Please design the fixed half of the lid hinge on our delivery robot. Two per robot, 600 a year, outdoors in rain.

Take the hinge axis as datum, x up the rear wall, y away from it. The wall's face is at y = -12.3. Two M4 screws come through it at x = -27.5 and -39.5 and reach 10 mm past the face. A 6 mm pin turns in two flanged plastic bushes, 8 mm outside, with flanges 1 thick. The lid's ears straddle the part, 26.6 apart inside. The lid's skirt sweeps round the axis at a radius of 9.

The part must also stop the lid. At 83 degrees open, the heels under both ears should land on a 5 mm dowel, 35 long, centred at x = -20.2, y = -0.8. If the drive overruns, it presses there with 4.5 N m at a lever of 17.4, shared by both hinges. Across the pin, allow 190 N.

The wall, the axis and the dowel all have to hold one position, so I make them one block, milled from 6061 bar and anodised against rain.

It is 24 wide. With two 1 mm flanges that makes 26, which leaves 0.3 to each ear. The nose round the pin has a radius of about 7: 3 mm of metal round the 8 mm bore, and about 2 mm to the sweeping skirt. Below it, the foot thickens to 19.3 and lies flat on the wall.

The M4 holes are tapped 11.5 deep for 10 mm of screw, and the drill stops inside the foot. The dowel's hole runs right through, so 5.5 mm stands out on each side for the heels. An overrun loads it with 4.5 / 2 / 0.0174 = 129 N, which is little for a 5 mm pin. The 190 N across the hinge pin puts 95 N on each bush, or 2 N/mm² on a bore 6 wide and 8 long, which is little too. Both cross bores get 0.3 lead-ins for pressing.

CAD program (OpenSCAD, mm):

```openscad
// Hinge block.

$fn = 96;

BELT_Z = 200;
TOP_Z = 461;
CABIN_REAR = 260;
REAR_LEAN = 2;
TOP_FALL = 2;
LID_GAP = 1.5;
HINGE_Y = 263;
HINGE_H = 10;
HINGE_W = 24;
HINGE_NOSE = 7;
HEEL_RISE = 25;
HEEL_AT = 21;
HEEL_PIN_D = 5;
LID_STOP = 83;
BUSH_D = 8;
HINGE_SCREWS = [222, 234];  // up the rear wall
SCREW_D = 4;
PITCH = 0.7;
eps = 0.01;

// A vector (y, z), turned about x.
function turned(p, a) = [p.x * cos(a) - p.y * sin(a), p.x * sin(a) + p.y * cos(a)];

// A vector (y, z) of the car, along the rear wall's own y and z.
function in_rear(p) = turned([-p.x, p.y], REAR_LEAN - 90);

function unit(v) = v / norm(v);

// The arc of radius r that rounds corner c between its neighbours a and b.
function rounded(a, c, b, r) =
    let (
        u = unit(a - c),
        v = unit(b - c),
        half = acos(u * v) / 2,
        centre = c + unit(u + v) * r / sin(half),
        from = c + u * r / tan(half) - centre,
        start = atan2(from.y, from.x),
        sweep = (cross(u, v) < 0 ? 1 : -1) * (180 - 2 * half),
        n = ceil($fn * abs(sweep) / 360)
    )
    [for (i = [0:n]) centre + r * [cos(start + sweep * i / n), sin(start + sweep * i / n)]];

// A polygon through corners [x, y], or [x, y, fillet radius].
module outline(corners) {
    n = len(corners);
    xy = [for (c = corners) [c.x, c.y]];
    polygon([
        for (i = [0:n - 1])
            each len(corners[i]) == 3
                ? rounded(xy[(i + n - 1) % n], xy[i], xy[(i + 1) % n], corners[i][2])
                : [xy[i]]
    ]);
}

// A bore through the block, with chamfered mouths.
module bore(d, size = 0.3) {
    translate([0, 0, -eps])
        cylinder(d = d, h = HINGE_W + 2 * eps);
    translate([0, 0, -eps])
        cylinder(r1 = d / 2 + size + eps, r2 = d / 2, h = size + eps);
    translate([0, 0, HINGE_W - size])
        cylinder(r1 = d / 2, r2 = d / 2 + size + eps, h = size + eps);
}

// A blind tapped hole, with the drill's hole under it; the mouth's z points out.
module tapped(d, deep) {
    translate([0, 0, -deep])
        cylinder(d = d, h = deep + eps);
    translate([0, 0, -deep - 3])
        cylinder(d = d - PITCH, h = deep + 3 + eps);
}

HINGE_IN_REAR = in_rear([0, TOP_Z] + turned([HINGE_Y, HINGE_H], -TOP_FALL) - [CABIN_REAR, BELT_Z]);
HEEL_PIN_AT = in_rear(turned(
    [0, LID_GAP - HINGE_H] + turned([HEEL_AT, -HEEL_PIN_D / 2], HEEL_RISE),
    -LID_STOP - TOP_FALL
));

r = HINGE_NOSE;
wall = -HINGE_IN_REAR.y;
low = HINGE_SCREWS[0] - 8 - HINGE_IN_REAR.x;

// From the rear wall up and round the hinges' axis.
hinge_nose = [[-15, wall], [-9, -r, 6], [r, -r, r - 0.5], [r, r, r - 0.5]];

difference() {
    linear_extrude(HINGE_W)
        outline([[low, wall], each hinge_nose, [low, r, 5]]);
    bore(BUSH_D);
    translate(HEEL_PIN_AT)
        bore(HEEL_PIN_D);
    for (v = HINGE_SCREWS)
        translate([v - HINGE_IN_REAR.x, wall, HINGE_W / 2])
            rotate([90, 0, 0])
                tapped(SCREW_D, 11.5);
}
```
